Two handwheels work a grinder's saddle from the front: one feeds it, the other drives the table through gears. The apron is the front plate that carries both shafts.

In mm, x from the middle of the ways, z from their flats:

- Saddle's front face: x ±95, up to z 54; M8 threads at x ±78.5 and 6 mm dowels at x ±57, all at z 42. 
- Feed screw at x 0, z 24: bush 19 outside. Thrust bearings of 28 diameter sit 10 apart, one on each side; 500 N either way.
- Index ring in front: M4 at x ±21.5, z 24.
- Table shaft at x -172, z 39: sleeve 20 outside. Its gear meshes with one in the saddle, 43.5 away. Hand force 30 N.
- Sheet guards: M4 into the top and left edges.
- Dovetail ridges at x ±31 to ±60, 20 high, pass beneath.
- 300 a year.

Both shafts must stand square to the saddle and at the right distance from its gears. The apron is one plate of C45, 293 x 51 x 12 mm. Its outline and bores are milled from the back in one set-up, together with the face they are measured from. Two dowels bring it back to the same place after it has been off.

The screw's bearings need 10 mm between them. The plate is 12 mm thick, so the rear bearing sits in a recess 2 mm deep, which also centres it.

At the left the plate stands free of the saddle, and the table shaft is 77 mm out. A 30 N push on it there bends the plate by 30 x 77³ / (3 x 205,000 x 7,344) = 0.003 mm, so it needs no support there.

The lower edge runs 1 mm above the flats. Two notches, 31 mm wide and up to z 22, clear the dovetail's ridges. The M8 heads are sunk 8 mm.

The part in build123d (millimetres):

```python
"""Apron."""

from build123d import *

UP = (0, 0, 1)
DOWN = (0, 0, -1)
RIGHT = (1, 0, 0)
BACK = (0, 1, 0)
ORIGIN, SIDES = (0, 0, 0), (-1, 1)
CUT, BASED = Mode.SUBTRACT, (Align.CENTER, Align.CENTER, Align.MIN)
PITCH = {2.5: 0.45, 3: 0.5, 4: 0.7, 5: 0.8, 6: 1, 8: 1.25, 10: 1.5, 12: 1.75, 14: 2, 16: 2}
CLEAR = {4: 4.5, 5: 5.5, 6: 6.6, 8: 9, 10: 11, 14: 15.5}
COUNTERBORE = {4: 8, 5: 9.5, 6: 11, 8: 14}
SADDLE_Y = (-133, 192)
CROSS_SCREW_Z = 24
APRON_X, APRON_Z, APRON_T = (-197, 96), (1, 52), 12
APRON_FRONT = SADDLE_Y[0] - APRON_T
APRON_NOTCH_X, APRON_NOTCH_Z, APRON_NOTCH_R = (29.5, 60.5), 22, 3.5  # they pass over the dovetail's ridges
APRON_SCREW_X, APRON_DOWEL_X, APRON_SCREW_Z = 78.5, 57, 42
GEAR_COVER_AT = (-142, -134.5)
GEAR_COVER_SCREWS = [(-45, -6), (38, -6)]
GEAR_PAN_SCREWS = (11, 40)
HAND_X, GEAR_Z = -172, 39
THRUST_D = 28
THRUST_WALL = 10
FEED_BUSH_D = 19
THRUST_SEAT_D = THRUST_D + 0.2
INDEX_SCREW_X = 21.5
SLEEVE_D = 20


def facing(at, way=UP, turn=0):
    """A place whose z axis points the given way."""
    return Plane(at, x_dir=BACK if way[0] else RIGHT, z_dir=way).location * Rot(0, 0, turn)


def outline(points):
    """A closed sketch through (u, v), or (u, v, corner radius)."""
    with BuildSketch() as sketch:
        with BuildLine():
            Polyline(*[point[:2] for point in points], close=True)
        make_face()
        for u, v, radius in (point for point in points if len(point) == 3):
            fillet(sketch.vertices().sort_by_distance((u, v, 0))[0], radius)
    return sketch.sketch


def rounded(us, vs, radius):
    return [(us[0], vs[0], radius), (us[1], vs[0], radius), (us[1], vs[1], radius), (us[0], vs[1], radius)]


def prism(points, axis, ends, mode=Mode.ADD):
    """Extrudes an outline along an axis: (y, z) along X, (x, z) along Y, (x, y) along Z."""
    plane, way = {"X": (Plane.YZ, RIGHT), "Y": (Plane.XZ, BACK), "Z": (Plane.XY, UP)}[axis]
    extrude(Pos(Vector(way) * ends[0]) * (plane * outline(points)), ends[1] - ends[0], dir=way, mode=mode)


def slab(xs, ys, zs, mode=Mode.ADD):
    with Locations((min(xs), min(ys), min(zs))):
        Box(*(abs(b - a) for a, b in (xs, ys, zs)), align=Align.MIN, mode=mode)


def bosses(d, length, places=(ORIGIN,), way=UP, mode=Mode.ADD):
    with Locations(*[place if isinstance(place, Location) else facing(place, way) for place in places]):
        Cylinder(d / 2, length, align=BASED, mode=mode)


def holes(d, depth, places=(ORIGIN,), way=DOWN):
    bosses(d, depth, places, way, CUT)


def tapped(d, depth, places=(ORIGIN,), way=DOWN):
    """Blind threads, drilled three pitches deeper."""
    holes(d, depth, places, way)
    holes(round(d - PITCH[d], 1), depth + 3 * PITCH[d], places, way)


def counterbored(d, sunk, depth, places=(ORIGIN,), way=DOWN):
    holes(CLEAR[d], depth, places, way)
    holes(COUNTERBORE[d], sunk, places, way)


GEAR_PAN_HOLES = [(APRON_X[0], APRON_T / 2, APRON_Z[0] + z) for z in GEAR_PAN_SCREWS]
APRON_NOTCHES = [rounded(sorted(side * x for x in APRON_NOTCH_X), (-2 * APRON_NOTCH_R, APRON_NOTCH_Z), APRON_NOTCH_R) for side in SIDES]


def apron_blank():
    with BuildPart() as blank:
        slab(APRON_X, (0, APRON_T), APRON_Z)
        chamfer(blank.edges().filter_by(Axis.Y), 1)
    return blank.part


with BuildPart() as apron:
    add(apron_blank())
    for notch in APRON_NOTCHES:
        prism(notch, "Y", (0, APRON_T), CUT)
    counterbored(8, 8, APRON_T, [(side * APRON_SCREW_X, 0, APRON_SCREW_Z) for side in SIDES], BACK)
    holes(6, APRON_T, [(side * APRON_DOWEL_X, 0, APRON_SCREW_Z) for side in SIDES], BACK)
    holes(FEED_BUSH_D, APRON_T, [(0, 0, CROSS_SCREW_Z)], BACK)
    holes(THRUST_SEAT_D, APRON_T, [(0, THRUST_WALL, CROSS_SCREW_Z)], BACK)
    holes(4, APRON_T, [(side * INDEX_SCREW_X, 0, CROSS_SCREW_Z) for side in SIDES], BACK)
    holes(SLEEVE_D, APRON_T, [(HAND_X, 0, GEAR_Z)], BACK)
    tapped(4, 9, [(GEAR_COVER_AT[0] + x, GEAR_COVER_AT[1] + y - APRON_FRONT, APRON_Z[1]) for x, y in GEAR_COVER_SCREWS])
    tapped(4, 9, GEAR_PAN_HOLES, RIGHT)

result = apron.part
```
